A relay's coil is fed through two small terminals, each carrying up to 2 A from a harness lug outside to a 0.3 mm copper wire soldered inside. Taking the inner face of the moulded seat as datum, the seat is 3.3 mm thick with a hexagonal hole 5.03 mm across flats, walls 7.75 mm apart stand on two sides of the hole, and the cover leaves 5 mm of room inward on the axis. Outside come a 3.2 mm nut and then at least 6 mm of free 10-32 UNF thread for the harness, tightened to 1.5 N m; the yearly need is 400,000.

Brass C260 heads well, takes solder and is stronger than copper, and 2 A asks little of its section. The stud is cold headed and its thread rolled.

A 7.6 mm square head, 2 mm thick, fits between the two walls with 0.15 mm to spare. They stop it turning, so only the nut needs a tool. Its corners are rounded to 10 mm across.

A post 2.4 mm in diameter and 2.6 mm high stands on the head. The wire is wrapped round it before soldering, so the joint does not depend on solder alone. Head and post together reach 4.6 mm inward, within the 5 mm.

The shank runs 10.2 mm past the seat. Less the 3.2 mm nut, this leaves 7 mm for the harness, of which the last 0.5 mm is a chamfer that starts the nut.

The part in FreeCAD (millimetres):

```python
"""Coil stud. The head's underside lies on z = 0."""

import FreeCAD as App
import Part
from FreeCAD import Vector

COIL_D = 4.83
COIL_OUT = 10.2
SEAT_T, SQUARE_AF, SQUARE_D, SQUARE_H = 3.3, 7.6, 10, 2  # seat wall and square head
POST_D, POST_H = 2.4, 2.6  # the coil's lead is wrapped round this post and soldered


def square_head(flats, diameter):
    """The outline of the stud's head."""
    square = Part.makePlane(flats, flats, Vector(-flats / 2, -flats / 2, 0))
    disc = Part.Face(Part.Wire(Part.makeCircle(diameter / 2)))
    return square.common(disc).Faces[0]


head = square_head(SQUARE_AF, SQUARE_D).extrude(Vector(0, 0, SQUARE_H))
post = Part.makeCylinder(POST_D / 2, POST_H, Vector(0, 0, SQUARE_H))

length = SEAT_T + COIL_OUT
chamfer = 0.5
shank = Part.makeCylinder(COIL_D / 2, length - chamfer, Vector(0, 0, chamfer - length))
tip = Part.makeCone(COIL_D / 2 - chamfer, COIL_D / 2, chamfer, Vector(0, 0, -length))

stud = head.multiFuse([post, shank, tip]).removeSplitter()

result = stud
Part.show(result)
```
